- Closes the space behind a gantry beam, where two motors and the harnesses lie. Must come off rearward while cables stay connected.
- Datum: x = 0 mid-length, z = 0 mid-height of the beam, y = 0 on its rear face.
- Beam underside z -53, with M4 threads at x ±100 and ±300, y -7.
- Columns at both ends: x 415 to 450, rear faces at y 0.5.
- Motors reach y 100.
- A fixed tray closes the top at z 53. Its rear flange hangs down 22 mm with its outer face at y 104.5, and has M4 nuts at x ±100 and ±300, z 42.
- One 7 mm cable rises through the bottom at x ±430, y 44.
- Indoors; 200 a year.

The tray already closes the top, so the hood needs only a floor, a rear wall and two ends. I cut it from one 1.5 mm DC01 sheet, bend the ends first and then the floor, and powder coat it. It is 900 long and 120 deep, with 4.5 mm between the motors and the rear wall.

The floor laps 14 mm under the beam and takes four screws there. Four more go through the rear wall into the tray's flange. All eight can be reached from below or behind. The floor's front corners are cut away to clear the columns, and the end walls start 0.5 mm behind them.

The cables decide how it comes off. A closed hole would trap them, so each 22 mm grommet hole opens forward through a slit 10 mm wide. With a split grommet out, the hood draws rearward and the 7 mm cable slips through.

The part in build123d (millimetres):

```python
"""Beam hood. Covers the two motors and the harnesses; it comes off rearward, and the 7 mm cables leave it by their slits.
The solid's y = 0 is the hood's outer rear face, 106 behind the beam's rear face; x and z are the brief's."""

from build123d import *

UP = Vector(0, 0, 1)
FRONT = Vector(0, -1, 0)
BOTH = (-1, 1)


def grid(xs, ys, zs):
    """Every point with one of these x, y and z; a single number stands for itself."""
    xs, ys, zs = (v if isinstance(v, (list, tuple)) else [v] for v in (xs, ys, zs))
    return [Vector(x, y, z) for x in xs for y in ys for z in zs]


def pair(half, middle=0):
    return [middle - half, middle + half]


def row(count, pitch, middle=0):
    return [middle + pitch * (k - (count - 1) / 2) for k in range(count)]


def seen(place, spots):
    """Points of a placed piece, in the frame that it is placed in."""
    return [(place * Location(spot)).position for spot in spots]


SKIN_T = 1.52
CLEAR = {3: 3.4, 4: 4.5, 5: 5.5, 6: 6.6, 8: 9}  # ISO 273 medium
BASE_HALF = 415
BEAM_FRONT, BEAM_TOP, BEAM_H = 370, 601, 106
BEAM_Z = BEAM_TOP - BEAM_H / 2
COLUMN_W, COLUMN_D = 35, 85
COLUMN_Y = BEAM_FRONT + SKIN_T + COLUMN_D / 2
GANTRY_HALF = BASE_HALF + COLUMN_W
GROMMET_D = 22
HOOD_FRONT, HOOD_REAR, HOOD_LAP = 442, 562, 22  # chain tray and motor hood behind the beam
HOOD_SCREWS = grid(row(4, 200), 449, 0)
HOOD_REAR_SCREWS = [Vector(spot.X, HOOD_REAR, BEAM_TOP - HOOD_LAP / 2) for spot in HOOD_SCREWS]
HOOD_SLIT = 10
DRIVER_LEAD_AT = Vector(430, 500, 0)  # where the 7 mm cable passes through the floor


def facing(spot, way):
    return Plane(spot, z_dir=way).location


def block(x, y, z, mode=Mode.ADD):
    """A box between these limits."""
    with Locations((sum(x) / 2, sum(y) / 2, sum(z) / 2)):
        Box(abs(x[1] - x[0]), abs(y[1] - y[0]), abs(z[1] - z[0]), mode=mode)


def boss(spots, way, d, length, mode=Mode.ADD):
    with Locations(*[facing(spot, way) for spot in spots]):
        Cylinder(d / 2, length, align=(Align.CENTER, Align.CENTER, Align.MIN), mode=mode)


def drill(spots, way, d, depth):
    boss(spots, way, d, depth, Mode.SUBTRACT)


def folded(plane, corners, t, radii=None):
    """Section of a bent sheet: its outer face runs anticlockwise through the corners; the inside radius is t, unless outer radii are given."""
    outer = [Vector(*corner) for corner in corners]
    normals = [(b - a).normalized().rotate(Axis.Z, 90) for a, b in zip(outer, outer[1:])]
    inner = [p + (m + n) * (t / (1 + m.dot(n))) for p, m, n in zip(outer, normals[:1] + normals, normals + normals[-1:])]
    with BuildSketch(plane) as section:
        Polygon(*[(p.X, p.Y) for p in outer + inner[::-1]], align=None)
        for k, radius in enumerate(radii or [2 * t] * (len(outer) - 2), 1):
            fillet(section.vertices().sort_by_distance(outer[k])[0], radius)
            fillet(section.vertices().sort_by_distance(inner[k])[0], radius - t)
    return section.sketch


def mirrored(spots):
    return [Vector(-spot.X, spot.Y, spot.Z) for spot in spots]


half, bend = BEAM_H / 2 + SKIN_T, 2 * SKIN_T
front, column = HOOD_FRONT - HOOD_REAR, COLUMN_Y + COLUMN_D / 2 + 0.5 - HOOD_REAR
here = Pos(0, -HOOD_REAR, -half)
with BuildPart() as hood:
    extrude(folded(Plane.YZ, [(front, -half), (0, -half), (0, half - bend)], SKIN_T), GANTRY_HALF - bend, both=True)
    extrude(folded(Plane.XY, [(GANTRY_HALF, column), (GANTRY_HALF, 0), (-GANTRY_HALF, 0), (-GANTRY_HALF, column)], SKIN_T), half - bend, both=True)
    for side, lead in zip(BOTH, seen(here, mirrored([DRIVER_LEAD_AT]) + [DRIVER_LEAD_AT])):
        block((side * (BASE_HALF - 0.5), side * GANTRY_HALF), (front, column), (-half, 0), Mode.SUBTRACT)
        block(pair(HOOD_SLIT / 2, lead.X), (column, lead.Y), (-half, 0), Mode.SUBTRACT)
        drill([lead], UP, GROMMET_D, SKIN_T)
    drill(seen(here, HOOD_SCREWS), UP, CLEAR[4], SKIN_T)
    drill(seen(Pos(0, -HOOD_REAR, -BEAM_Z), HOOD_REAR_SCREWS), FRONT, CLEAR[4], SKIN_T)

result = hood.part
```
